This deck lies 150 mm above the floor in a wheeled serving robot, and carries its laser scanner and motor drivers. Positions are x to the rear and y to the side, from the base's middle, in mm.

- It is clamped between four pillars below and four above, 19 across flats, at (-95, ±96) and (72, ±112), joined through it by M8 studs.
- Scanner: 50 square, at (-150, 0), with M4 threads in its underside at (-150, ±18).
- Two drivers at (15, ±75), with M4 screws 48 to each side of their middles; a baffle with M4 screws at (-44, ±140). All are screwed from above.
- Cables come up within x -11 to 28 and y ±14, and two motor cables at (66, ±30).
- Wheels of 150 x 40 turn at (-10, ±175). They reach the deck's height and rise 5 more.
- Rubber stops of 16 diameter push up at (14, ±142.6), with 160 N each.
- 300 a year.

The scanner stands 55 mm ahead of the front pillars, and the stops push up outside them. Steel is three times as stiff as aluminium, so the deck is 3.04 mm steel sheet, laser-cut and powder-coated.

Beside the wheels it is 302 mm wide. That covers the whole of each rubber stop and stays 4 mm inside the wheels' inner faces. From x = -52 forward, where the wheel has dropped 13 mm below it, the deck widens to 380 mm. It ends at x = -205 with corners of 110 mm radius.

A stop lies about 36 mm outside the line between its pillars. 160 N x 36 mm, spread over some 100 mm of sheet, gives about 37 MPa, of 235.

Two windows, 56 x 30 and 20 x 84 mm, pass the cables. Holes of 5.4 mm take M4 clinch nuts, so that drivers and baffle are screwed from above with nothing held below. The scanner's two holes are plain, for screws from underneath.

The model, in CadQuery:

```python
"""Mid deck. Of steel: it reaches far ahead of its pillars with the scanner, and takes the push of the rubber stops."""

import cadquery as cq

SIDES = (-1, 1)  # left, right
SHEET = 3.04
HEAVY = 6.35
CLEAR = {3: 3.4, 4: 4.5, 5: 5.5, 6: 6.6, 8: 9}
CLINCH_HOLE = 5.4
CHASSIS_Z = 16
FLOOR = CHASSIS_Z + HEAVY
LOW_PILLAR = 127.5
PILLARS = [(x, s * y) for x, y in ((-95, 96), (72, 112)) for s in SIDES]
MID_DECK_Z = FLOOR + LOW_PILLAR
MID_DECK_TOP = MID_DECK_Z + SHEET
BAFFLE_SCREW = (-44, 140)
UNITS = {"Left driver": (15, -75, MID_DECK_TOP, 62, 84, 28), "Right driver": (15, 75, MID_DECK_TOP, 62, 84, 28)}
EAR = (12, 2)
SCANNER_X, SCANNER_HOLES = -150, 18


def both_sides(corners):
    """An outline from its half on +v."""
    return [*corners, *[(u, -v) for u, v in corners[::-1]]]


def window(x, y, length, width, radius):
    return (
        cq.Workplane("XY", origin=(x, y, MID_DECK_Z))
        .box(length, width, SHEET, centered=(True, True, False))
        .edges("|Z")
        .fillet(radius)
    )


def unit_screws(level, units=UNITS):
    return [(x, y + s * (width + EAR[0]) / 2) for x, y, z, _, width, _ in units.values() if z == level for s in SIDES]


def baffle_screws():
    return [(BAFFLE_SCREW[0], s * BAFFLE_SCREW[1]) for s in SIDES]


deck = (
    cq.Workplane("XY", origin=(0, 0, MID_DECK_Z))
    .polyline(both_sides([(85, 151), (-52, 151), (-52, 190), (-205, 190)]))
    .close()
    .extrude(SHEET)
)
deck = deck.edges("|Z and (not (<X or >X))").fillet(6)
deck = deck.edges("|Z and <X").fillet(110)
deck = deck.edges("|Z and >X").fillet(10)

deck = deck.cut(window(14, 0, 56, 30, 8))  # sensor and brake release cables
deck = deck.cut(window(66, 0, 20, 84, 8))  # motor cables

for d, points in ((CLEAR[8], PILLARS), (CLEAR[4], [(SCANNER_X, s * SCANNER_HOLES) for s in SIDES]),
                  (CLINCH_HOLE, unit_screws(MID_DECK_TOP) + baffle_screws())):
    holes = cq.Workplane("XY", origin=(0, 0, MID_DECK_Z)).pushPoints(points).circle(d / 2).extrude(SHEET)
    deck = deck.cut(holes)

result = deck
```
